A model car stores hydrogen in a latex balloon at 0.1 bar. This shell surrounds the balloon and limits its size, and pupils must see it fill. Distances are from the open mouth.

- The balloon must have room for at least 10 ml beyond its neck, which ends at 9 mm.
- A lid closes the mouth. Its skirt is 21.32 mm across and 3 mm long, and its flange is 25.4 mm across. It must hold by friction and pull out by hand.
- A printed ring holds the shell from 8 to 18.5 mm. At the 8 mm end its bore is 23.3 mm across, with three flats 11.37 mm from the axis. Bore and flats narrow by 0.6° a side away from the mouth. The shell goes in closed end first.
- Air round the balloon must escape as it fills.
- The front of the car is 67 mm from the mouth.
- 2,000 a year, handled by pupils.

Pupils need to see inside and will drop it, so I mould it in clear tinted polycarbonate. It is a cup 50 mm long and 23.2 mm across at the mouth. Beyond the balloon's neck about π × 10.3² × 40 mm³ = 13 ml is left.

The 0.6° draft that lets it off the core also matches the ring, so the shell wedges tight as it is pushed in.

The wall is 1 mm. At 0.1 bar it sees only 0.01 × 10.6 / 1 = 0.1 MPa, so pressure does not decide it. For the first 3 mm the bore is parallel at 21.2 mm behind a small lead-in, which grips the skirt by 0.12 mm.

Two 1.2 mm holes in the closed end let the air out. A hollow boss 6.4 mm across on that end takes the sprue, in the middle of the cup, so the plastic flows evenly down the wall.

The model, in CadQuery:

```python
"""Tank shell."""

from math import radians, tan
import cadquery as cq

DRAFT, FINE_DRAFT = 1, 0.6
LEAD_IN = 0.2
TANK_L = 50
TANK_D = 23.2
TANK_WALL = 1
TANK_BOSS_D, TANK_BOSS_H, VENT_D, VENT_R = 6.4, 2, 1.2, 6.3
SKIRT_L = 3


def lean(height, angle=DRAFT):
    """How far a drafted wall leans over its height."""
    return height * tan(radians(angle))


def profile(corners):
    """A closed outline through corners (u, v) or (u, v, radius)."""
    points = [corner[:2] for corner in corners]
    sketch = cq.Sketch().polygon([*points, points[0]])
    for u, v, radius in (corner for corner in corners if len(corner) == 3):
        nearest = cq.selectors.NearestToPointSelector((u, v, 0))
        sketch = sketch.reset().vertices(nearest).fillet(radius)
    return sketch.reset()


mouth, end = TANK_D / 2, TANK_D / 2 - lean(TANK_L, FINE_DRAFT)
boss, top, wall = TANK_BOSS_D / 2, TANK_L + TANK_BOSS_H, TANK_WALL
section = [(mouth, 0), (end, TANK_L, 2.2), (boss + 0.1, TANK_L), (boss, top, 0.8), (0, top), (0, top - wall), (boss - wall, top - wall), (boss - wall + 0.1, TANK_L - wall),
           (end - wall, TANK_L - wall, 2.2 - wall), (mouth - wall, SKIRT_L), (mouth - wall, 0.3), (mouth - wall + LEAD_IN, 0)]
shell = cq.Workplane("XZ").placeSketch(profile(section)).revolve(360, (0, 0, 0), (0, 1, 0))
vents = (
    cq.Workplane("XY", origin=(0, 0, TANK_L))
    .polarArray(VENT_R, 0, 360, 2)
    .circle(VENT_D / 2)
    .extrude(-2 * wall)
)

result = shell.cut(vents)
```
